A robot's battery slides in from the rear and must come to rest on a shelf, against a stop, with its plug engaged. The pack weighs 1.85 kg and measures 200 wide, 54 high and 168 mm long; closing the hatch presses it forward with 70 N. Take the middle of the pack's front end, at its underside, as the datum. The blind-mate socket needs a 26 × 14 mm opening centred 24 mm up and two M4 studs 46 mm apart. Four M4 spacers carry the shelf from 2 mm below the datum, 112.5 mm to each side, at 19.5 and 111.5 mm toward the rear; guide rails stand on the same screws. The hatch's frame is 168.5 mm behind the datum, the hull's walls are 143 mm to each side, and a motor driver lies 15 mm under the spacers' tops. It stays dry in there, with shocks of 3 g. One per robot, 60 robots a year.

Shelf and stop can be one folded piece, which fixes the socket's place along the pack's travel. Across it the socket has 0.25 mm of play each way on its studs, so its nuts are tightened with a pack plugged in. I use 2 mm 5052-H32, cut by laser and bent once.

The stop is a tongue 70 mm wide and 40 mm high. The hatch's 70 N and a 3 g shock of 54 N add up to about 125 N. At 27 mm above the shelf that is 3.4 N m on a section of 47 mm³, so 72 MPa, well under the sheet's yield of roughly 190. The socket's opening and its two stud holes are cut in the same tongue.

The bed is 238 mm wide, so it reaches past the spacers and gives the rails a full seat. It ends 2 mm short of the hatch's frame. Two windows of 70 × 110 mm take out about 80 g where the pack needs no support, and solid strips remain along the sides, in the middle and at both ends.

CAD program (FreeCAD, mm):

```python
"""Battery tray. x to the right, y forward, z up from the shelf's underside; the brief's datum is at (0, -28.5, 2)."""

import math

import FreeCAD as App
import Part
from FreeCAD import Vector

SHEET, BEND_R = 2, 2
HULL_L = 410  # the hull's length, with y = 0 at its middle
END_Y = HULL_L / 2
HATCH_GAP = 1
STIFFENER_T = 6
PAD_FITTED = 3.5
SPACER_X = 112.5
SPACER_Y = -94
SPACER_PITCH = 92
BATTERY = (200, 168, 54)
BATTERY_STOP = -END_Y - HATCH_GAP + STIFFENER_T + PAD_FITTED + BATTERY[1]
BED_W, BED_REAR, BED_STOP, BED_WINDOW = 238, -195, (70, 40), (70, 110)
SOCKET_UP = 24
SOCKET_WINDOW = (26, 14)
SOCKET_STUDS = 46
CLEAR = {3: 3.4, 4: 4.5, 5: 5.5}
STUD_HOLE = 4
X, Y, Z = Vector(1, 0, 0), Vector(0, 1, 0), Vector(0, 0, 1)


def grid(at, pitch):
    """The corners of a rectangular hole pattern, or its two ends if one pitch is 0."""
    return sorted({(at[0] + i * pitch[0] / 2, at[1] + j * pitch[1] / 2) for i in (-1, 1) for j in (-1, 1)})


SPACERS = grid((0, SPACER_Y), (2 * SPACER_X, SPACER_PITCH))


def rounded_box(size, corner, axis, radius):
    """Box from its low corner, with the four edges along the axis rounded."""
    box = Part.makeBox(*size, corner)
    edges = [e for e in box.Edges if abs(e.tangentAt(e.FirstParameter).dot(axis)) > 0.99]
    return box.makeFillet(radius, edges)


def strip(rear, front, top):
    """Section of a bent sheet that runs forward along z = 0 and turns up to the top."""
    outer = BEND_R + SHEET
    y, z = front - outer, outer  # centre of the bend
    c = math.sqrt(0.5)
    p = [
        Vector(0, rear, 0),
        Vector(0, y, 0),
        Vector(0, front, z),
        Vector(0, front, top),
        Vector(0, front - SHEET, top),
        Vector(0, front - SHEET, z),
        Vector(0, y, SHEET),
        Vector(0, rear, SHEET),
    ]
    edges = [
        Part.makeLine(p[0], p[1]),
        Part.Arc(p[1], Vector(0, y + outer * c, z - outer * c), p[2]).toShape(),
        Part.makeLine(p[2], p[3]),
        Part.makeLine(p[3], p[4]),
        Part.makeLine(p[4], p[5]),
        Part.Arc(p[5], Vector(0, y + BEND_R * c, z - BEND_R * c), p[6]).toShape(),
        Part.makeLine(p[6], p[7]),
        Part.makeLine(p[7], p[0]),
    ]
    return Part.Face(Part.Wire(edges))


outer, front = BEND_R + SHEET, BATTERY_STOP + SHEET
edge = front - outer - SHEET
middle = (BED_REAR + edge) / 2

tray = rounded_box((BED_W, edge - BED_REAR, SHEET), Vector(-BED_W / 2, BED_REAR, 0), Z, 4)
openings = [
    rounded_box((*BED_WINDOW, SHEET), Vector(x - BED_WINDOW[0] / 2, y - BED_WINDOW[1] / 2, 0), Z, 10)
    for x, y in grid((0, middle), (BED_WINDOW[0] + 20, 0))
]
openings += [Part.makeCylinder(CLEAR[4] / 2, SHEET, Vector(x, y, 0)) for x, y in SPACERS]
tray = tray.cut(openings)

# End stop, which carries the socket
stop = strip(edge - 1, front, SHEET + BED_STOP[1]).extrude(X * BED_STOP[0])
stop.translate(Vector(-BED_STOP[0] / 2, 0, 0))
tray = tray.fuse(stop).removeSplitter()

socket = [
    rounded_box(
        (SOCKET_WINDOW[0], SHEET, SOCKET_WINDOW[1]),
        Vector(-SOCKET_WINDOW[0] / 2, front - SHEET, SHEET + SOCKET_UP - SOCKET_WINDOW[1] / 2),
        Y,
        2,
    )
]
socket += [
    Part.makeCylinder(STUD_HOLE / 2, SHEET, Vector(x, front - SHEET, z), Y)
    for x, z in grid((0, SHEET + SOCKET_UP), (SOCKET_STUDS, 0))
]
tray = tray.cut(socket)

result = tray
Part.show(result)
```
